- The clamping table of a welding turntable, for rotors up to 1,600 mm across and 500 kg. Datum: the turning axis, at the plate's underside.
- It sits on a steel disc of 340 mm with a 179.86 mm spigot, 4 mm high.
- The disc has six M12 threads on a 316 mm circle, at 45, 90, 135, 225, 270 and 315 degrees. Two 12 mm pins at x = ±147, one round and one diamond, stand out 14 mm.
- Fixtures are held by M12 clamps that must suit different diameters.
- It passes 500 A of weld current from the work to the disc.
- The arm that carries it stands 900 mm from the axis.
- Worst load: all 4,900 N on one corner. The table also tilts.
- Spatter; lifted on and off by crane. 80 a year.

Clamps for many rotor sizes suggest slots along the diagonals, where a square plate reaches furthest. A 900 mm square gives each corner three slots of 104 x 14 mm, centred 270, 395 and 520 mm out. Twelve short slots keep bridges of metal that one long slot would cut.

Aluminium 6061-T6 conducts well and, at 30 mm, weighs about 62 kg; steel would be near 180 kg. If all 4,900 N stood on the tip of one clipped corner, 431 mm beyond the disc, a 340 mm strip would see 4,900 x 431 / 51,000 = 41 MPa.

The plate is routed from tooling plate, with no coating, because the current must pass its faces. Its 180 mm bore drops over the spigot with 0.14 mm of play, and two reamed holes fit the pins, which centre it. Six counterbores sink the screw heads below the work. The corners are clipped by 50 mm and the edges chamfered on both sides. Five M12 threads are added near the middle.

CAD program (CadQuery, mm):

```python
"""Fixture plate."""

import math
import cadquery as cq

LEAD_IN = 0.5
CLEAR = {12: 13.5}
FACE_PLATE = dict(spigot=180)
PLATE = dict(side=900, t=30, corner=50, slots=(270, 395, 520), slot=(104, 14), pcd=316, screws=(45, 90, 135, 225, 270, 315), dowels=((147, 0), (-147, 0)),
             taps=((0, 115), (0, -115), (203, 0), (-203, 0), (248, 0)))


def polar(r, angle):
    return r * math.cos(math.radians(angle)), r * math.sin(math.radians(angle))


PLATE_SCREWS = [polar(PLATE["pcd"] / 2, angle) for angle in PLATE["screws"]]


def make_fixture_plate():
    p = (
        cq.Workplane("XY")
        .box(PLATE["side"], PLATE["side"], PLATE["t"], centered=(True, True, False))
        .edges("|Z")
        .chamfer(PLATE["corner"])
        .faces(">Z")
        .workplane()
        .tag("top")
        .circle(FACE_PLATE["spigot"] / 2)
        .cutThruAll()
    )
    for r in PLATE["slots"]:
        p = p.workplaneFromTagged("top").polarArray(r, 45, 360, 4).slot2D(*PLATE["slot"]).cutThruAll()
    p = p.workplaneFromTagged("top").pushPoints(PLATE_SCREWS).circle(20 / 2).cutBlind(-13)

    # A chamfer round each flat side and each of its openings.
    p = p.faces("<Z or >Z").edges().chamfer(LEAD_IN)

    return (
        p.workplaneFromTagged("top")
        .pushPoints(PLATE_SCREWS)
        .circle(CLEAR[12] / 2)
        .cutThruAll()
        .workplaneFromTagged("top")
        .pushPoints(PLATE["dowels"])
        .circle(12.03 / 2)
        .cutThruAll()
        .workplaneFromTagged("top")
        .pushPoints(PLATE["taps"])
        .circle(12 / 2)
        .cutThruAll()
    )


result = make_fixture_plate()
```
